At the front of a spindle's drawbar, this part spreads six jaws to clamp a tool holder when pulled back with 2.14 kN, and lets them close when pushed 8.5 mm forward. With the drawbar fully back, its M8 end starts 27 mm behind the nose face, an M8 lock screw 8 mm long sits ahead of it, and a fixed bush at 38 mm stops this part; the jaws touch it with 10 degree lands 7 to 9 mm behind the face, about 16.6 mm across at the front, and must close to an 11 mm circle. A tool is clamped at 1 to 3 mm of forward travel, the holder's 21 mm bore passes over the front, its 8 mm coolant tube reaches in up to 17 mm, cleaning air arrives through the drawbar, and 300 are needed a year.

The cone has to move the jaws far, then press them hard, so it has two slopes. A 35 degree ramp lifts them quickly from the 11 mm stem. A 10 degree face then clamps, up to 12 mm behind the front end, so the lands stay on it through the 3 mm clamping range. Ten degrees is steeper than the 5.7 degree friction angle at 0.1, so with paste the cone does not jam.

The largest diameter is 18.7 mm, which clears the holder's bore by 1.1 mm all round. An 8.4 mm front bore takes the coolant tube. Two 1.5 mm jets at 16 mm blow air out between the jaws. They cross the weakest section, where 2,140 N / 36 mm² gives 60 MPa.

A 9 mm hexagon, 5 mm deep, turns the cone on its thread to set how far it pushes the holder out.

The jaws slide under load, so it is turned in 16MnCr5, broached, case-hardened and ground.

The model, in CadQuery:

```python
"""Draw cone. The steep ramp spreads the jaws; the slow cone turns 2.1 kN of the springs into 10 kN of pull with metal paste, 7 kN with oil. Its thread sets the knock-out."""

from math import cos, radians, tan
import cadquery as cq

BUSH_Z = 38
JAW_D = 20.8
JAW_TIP_Z = 6.5
CONE_SHANK = 11
CONE_JAW_D = 16.8
CONE_HEX = 9
CONE_BORE, CONE_BORE_Z, JET_D, JET_Z = 8.4, 17, 1.5, 16  # room for the coolant tube of an HSK-A40 holder
CLAMP_ANGLE, RAMP_ANGLE, RAMP_Z = 10, 35, 12
ROD_D = 8


def section(outside, inside):
    """Half section of a round piece from its outside and inside, each as (diameter, height), rising."""
    points = [(d / 2, z) for d, z in [*outside, *reversed(inside)]]
    return cq.Workplane("XZ").polyline(points).close()


def point(d):
    """Length of a 140 degree drill point."""
    return d / 2 * tan(radians(20))


def on_cone(z):
    """A point of the draw cone's clamping face."""
    return CONE_JAW_D - 2 * (z - JAW_TIP_Z) * tan(radians(CLAMP_ANGLE)), z


RAMP_END_Z = RAMP_Z + (on_cone(RAMP_Z)[0] - CONE_SHANK) / 2 / tan(radians(RAMP_ANGLE))
CONE_OUT = [(CONE_JAW_D, 0), on_cone(1), on_cone(RAMP_Z), (CONE_SHANK, RAMP_END_Z), (CONE_SHANK, BUSH_Z - 0.3), (CONE_SHANK - 0.6, BUSH_Z)]
HEX_DEPTH = 5
CONE_IN = [
    (CONE_HEX, 0),
    (CONE_HEX, HEX_DEPTH + 1.5),
    (CONE_BORE, HEX_DEPTH + 1.5 + point(CONE_HEX - CONE_BORE)),
    (CONE_BORE, CONE_BORE_Z),
    (ROD_D, CONE_BORE_Z + point(CONE_BORE - ROD_D)),
    (ROD_D, BUSH_Z),
]

hexagon = cq.Workplane("XY").polygon(6, CONE_HEX / cos(radians(30))).extrude(HEX_DEPTH)

# cleaning air, out between the jaws
jet = cq.Workplane("XZ", origin=(0, 0, JET_Z)).circle(JET_D / 2).extrude(JAW_D / 2, both=True)

result = (
    section(CONE_OUT, CONE_IN)
    .revolve(360, (0, 0, 0), (0, 1, 0))
    .cut(hexagon)
    .cut(jet)
)
```
